We need the input shaft for a hand-cranked tilt, 300 a year. Its thread drives a 124-tooth wheel sector cut for a single-start right-hand worm: normal module 2, 20 degrees, 26 mm pitch diameter, centres 137.4 mm apart.

Distances run along the shaft from the mesh, positive towards the handwheel. Two 20 mm bronze bushes, 25 mm long, lie at -72 to -47 and 59.5 to 84.5. The second sits in a block with faces at 58 and 86; a 20 x 35 x 10 thrust ball bearing lies against each face and must be held with 0.05 mm of play in all. The handwheel's hub has a 15 mm bore with a keyway for a 5 x 5 x 25 key and runs from 218 to 248.

The sector pushes 3.4 kN along the shaft, either way, and 1.4 kN across it. Cranking takes 9.5 N m: 150 N on a grip 63 mm off the shaft's axis, held about 290 mm from the mesh. The mesh is open, greased, and must hold the load by itself.

Thread and shaft are one piece, since a separate worm on a 20 mm shaft would leave almost nothing under its 21 mm root. Bending at that root comes to about 68 N m from the sector and, once a turn, 15 N m from the hand: 83 N m / 909 mm³ = 91 MPa. I turn it from 42CrMo4, induction-harden the thread, polish its flanks and grind the journals. The lead angle is asin(2/26) = 4.4 degrees, low enough to hold while friction stays above about 0.073.

The thread is 40 mm long and 30 mm outside. A 30 mm collar, 8 mm wide, backs the inner thrust bearing at 48 mm. An M20 × 1 thread from 94 to 108 mm takes a self-locking nut behind the outer one, so the nut sets the play.

Beyond it the shaft drops to 18 mm, which makes a shoulder for the hub at 218 mm. The 15 mm end has a keyseat 3 mm deep and an M6 thread. It stops at 247.5 mm, half a millimetre inside the hub, so the end washer clamps the wheel and not the shaft.

The model, in build123d:

```python
"""Tilt worm."""

from math import asin, cos, degrees, pi, radians, tan
from build123d import *

PITCH = {4: 0.7, 5: 0.8, 6: 1, 8: 1.25, 10: 1.5, 16: 2}
CORE = {4: 3.3, 5: 4.2, 6: 5, 8: 6.8, 10: 8.5, 16: 14}
PRESSURE = 20


class WormGear:
    """Normal module, the wheel's teeth, face width and outside diameter, the worm's pitch diameter and length."""

    def __init__(self, module, teeth, face, outside, worm_d, length):
        self.module, self.teeth, self.face, self.outside, self.worm_d, self.length = module, teeth, face, outside, worm_d, length
        self.helix = degrees(asin(module / worm_d))
        self.lead = pi * module / cos(radians(self.helix))
        self.wheel_r = teeth * self.lead / 2 / pi
        self.centres, self.throat_r = self.wheel_r + worm_d / 2, worm_d / 2 - module


TILT_GEAR = WormGear(2, 124, 16, 256, 26, 40)  # 4.4 degrees of lead lock it; 3.4 kN press the sector's iron flanks with about 400 MPa, and ask 150 N at the handwheel's grip
SHAFT_D = 20
BLOCK_S = (-58, 72)
BLOCK_T = 28
THRUST_BEARING = (20, 35, 10)
END_PLAY = 0.05
SHAFT_COLLAR = (30, 8)
SHAFT_THREAD = (94, 108)
SHAFT_NECK_D, SHAFT_END_D, SHAFT_TAP = 18, 15, 16
WHEEL_S = 238
HUB_FROM = -20
HUB_TO = 10
KEY_W = 5
KEY_L = 25
KEY_DEPTH = 3
HUB_KEY_S = WHEEL_S + (HUB_FROM + HUB_TO) / 2
DOWN = (Align.CENTER, Align.CENTER, Align.MAX)


def chamfered(profile):
    """The corners (diameter, z) of a turned outline; a third number chamfers that corner."""
    corners = []
    for k, (d, z, *size) in enumerate(profile):
        here = Vector(d / 2, z)
        sides = [Vector(p[0] / 2, p[1]) for p in (profile[k - 1], profile[(k + 1) % len(profile)])]
        corners += [here + (side - here).normalized() * size[0] for side in sides] if size else [here]
    return [(2 * p.X, p.Y) for p in corners]


def section(profile):
    """The half section of a turned piece, to be revolved about Z."""
    return Face(Wire.make_polygon([(d / 2, 0, z) for d, z in chamfered(profile)]))


def tapped(d, depth):
    """A blind tapped hole downward from each current location, drilled three pitches deeper."""
    Cylinder(d / 2, depth, align=DOWN, mode=Mode.SUBTRACT)
    Cylinder(CORE[d] / 2, depth + 3 * PITCH[d], align=DOWN, mode=Mode.SUBTRACT)


def keyseat(d, z, width, depth, length):
    """A round-ended keyseat on the +X side of a shaft."""
    with BuildSketch(Plane.YZ.offset(d / 2 - depth)) as slot:
        with Locations((0, z)):
            SlotOverall(length, width, rotation=90)
    extrude(slot.sketch, amount=depth, dir=(1, 0, 0), mode=Mode.SUBTRACT)


def worm_blank(gear):
    tip = gear.worm_d + 2 * gear.module
    return [(tip, -gear.length / 2, gear.module), (tip, gear.length / 2, gear.module)]


def worm_grooves(gear):
    """The turns of a worm's groove, which lies on +X at z = 0."""
    pitch_r = gear.worm_d / 2
    low, high = [(r, gear.lead / 4 + (r - pitch_r) * tan(radians(PRESSURE))) for r in (pitch_r - 1.25 * gear.module, pitch_r + gear.module + 0.5)]
    groove = Face(Wire.make_polygon([(r, 0, z * way) for (r, z), way in ((low, -1), (high, -1), (high, 1), (low, 1))]))
    turn = Solid.sweep(groove, Edge.make_helix(gear.lead, gear.lead, pitch_r), is_frenet=True)
    count = int(gear.length / 2 / gear.lead + 1.5)
    return [turn.moved(Location((0, 0, k * gear.lead))) for k in range(-count, count)]


SHAFT_FROM, SHAFT_SHOULDER, SHAFT_TO, CENTRE_HOLE = BLOCK_S[0] - BLOCK_T / 2, WHEEL_S + HUB_FROM, WHEEL_S + HUB_TO - 0.5, 5
CENTRE_DEPTH, SHAFT_JOURNAL = CENTRE_HOLE / 2 / tan(radians(30)), SHAFT_D - 0.03
COLLAR_S, NUT_S = [BLOCK_S[1] + side * (BLOCK_T / 2 + THRUST_BEARING[2] + END_PLAY / 2) for side in (-1, 1)]
TILT_WORM = [(0, SHAFT_FROM + CENTRE_DEPTH), (CENTRE_HOLE, SHAFT_FROM), (SHAFT_JOURNAL, SHAFT_FROM, 1), (SHAFT_JOURNAL, -TILT_GEAR.length / 2), *worm_blank(TILT_GEAR), (SHAFT_D, TILT_GEAR.length / 2),
             (SHAFT_D, COLLAR_S - SHAFT_COLLAR[1]), (SHAFT_COLLAR[0], COLLAR_S - SHAFT_COLLAR[1]), (SHAFT_COLLAR[0], COLLAR_S, 0.5), (SHAFT_JOURNAL, COLLAR_S), (SHAFT_JOURNAL, SHAFT_THREAD[0]),
             (SHAFT_D, SHAFT_THREAD[0]), (SHAFT_D, SHAFT_THREAD[1] - 1), (SHAFT_NECK_D, SHAFT_THREAD[1]), (SHAFT_NECK_D, SHAFT_SHOULDER), (SHAFT_END_D - 0.03, SHAFT_SHOULDER), (SHAFT_END_D - 0.03, SHAFT_TO, 0.5), (0, SHAFT_TO)]

with BuildPart() as worm:
    revolve(section(TILT_WORM), Axis.Z)
    for groove in worm_grooves(TILT_GEAR):
        add(groove, mode=Mode.SUBTRACT)
    keyseat(SHAFT_END_D, HUB_KEY_S, KEY_W, KEY_DEPTH, KEY_L)
    with Locations((0, 0, SHAFT_TO)):
        tapped(6, SHAFT_TAP)

result = worm.part
```
